- Job: close the side bore of an air tool's grip, behind a turning flow regulator that must stay within reach of a screwdriver.
- Datum: the flat 18 mm seat on the grip; distances run inward.
- Grip: a 14.4 mm counterbore to 2.2 mm, then an M14x1 thread to 9.5 mm. The grip is 40 mm round; its surface is 3.5 mm outside the seat at the middle, and nothing may stand further out than that.
- Regulator: its shoulder rests on this piece at 8 mm. Its 7.4 mm stub passes outward through the middle to 0.6 mm outside the seat, and carries an O-ring 8 mm across at 4 mm.
- Load: air at 8.3 bar over the counterbore gives 135 N, and a spring up to 28 N more.
- Airtight to the grip; removable for service with a flat blade.
- Oil, dust and hand sweat.

About 160 N is light work for an M14 thread, so the regulator's shoulder sets the length: 8 mm from seat to inner end.

I turn the plug from free-cutting steel and blacken it. Its 17 mm head fits the 18 mm seat and is 2.5 mm high, which keeps it 1 mm inside that limit, though its sides stand about 0.5 mm proud of the round grip. A 2 mm slot across the head takes the blade.

Under the head, a 12 mm groove holds an O-ring of 1.5 mm cord. The counterbore leaves it 1.2 mm, so it is squeezed by a fifth.

The 7.5 mm hole seals on the regulator's ring and lets its stub turn. At the inner end the hole opens to 8.3 mm at a shallow angle, wider than the 8 mm ring, so the ring slides in without being cut.

CAD program (FreeCAD, mm):

```python
"""Valve plug."""

from math import radians, tan
import FreeCAD as App
import Part
from FreeCAD import Vector

LEAD = 0.7
SPOT_D = 18
GLAND_L = 2.2
PLUG_RING = 12
PLUG_THREAD, PLUG_L, PLUG_HEAD_D, PLUG_HEAD, PLUG_BORE, PLUG_SLOT = 14, 8, 17, 2.5, 7.5, (2, 1.5)  # M14x1


def turned(*corners):
    """The solid turned from the half section between the axis and corners (diameter, z)."""
    points = [(0, corners[0][1]), *[(d / 2, z) for d, z in corners], (0, corners[-1][1])]
    outline = Part.makePolygon([Vector(x, 0, z) for x, z in points + points[:1]])
    return Part.Face(outline).revolve(Vector(0, 0, 0), Vector(0, 0, 1), 360)


plug = turned((PLUG_HEAD_D - 2 * LEAD, -PLUG_HEAD), (PLUG_HEAD_D, LEAD - PLUG_HEAD), (PLUG_HEAD_D, 0), (PLUG_RING, 0), (PLUG_RING, GLAND_L),
              (PLUG_THREAD, GLAND_L), (PLUG_THREAD, PLUG_L - LEAD), (PLUG_THREAD - 2 * LEAD, PLUG_L))
bore = turned((PLUG_BORE, -PLUG_HEAD), (PLUG_BORE, PLUG_L - LEAD),
              (PLUG_BORE + 2 * LEAD * tan(radians(30)), PLUG_L))
slot = Part.makeBox(SPOT_D, *PLUG_SLOT, Vector(-SPOT_D / 2, -PLUG_SLOT[0] / 2, -PLUG_HEAD))

result = plug.cut(bore).cut(slot)
Part.show(result)
```
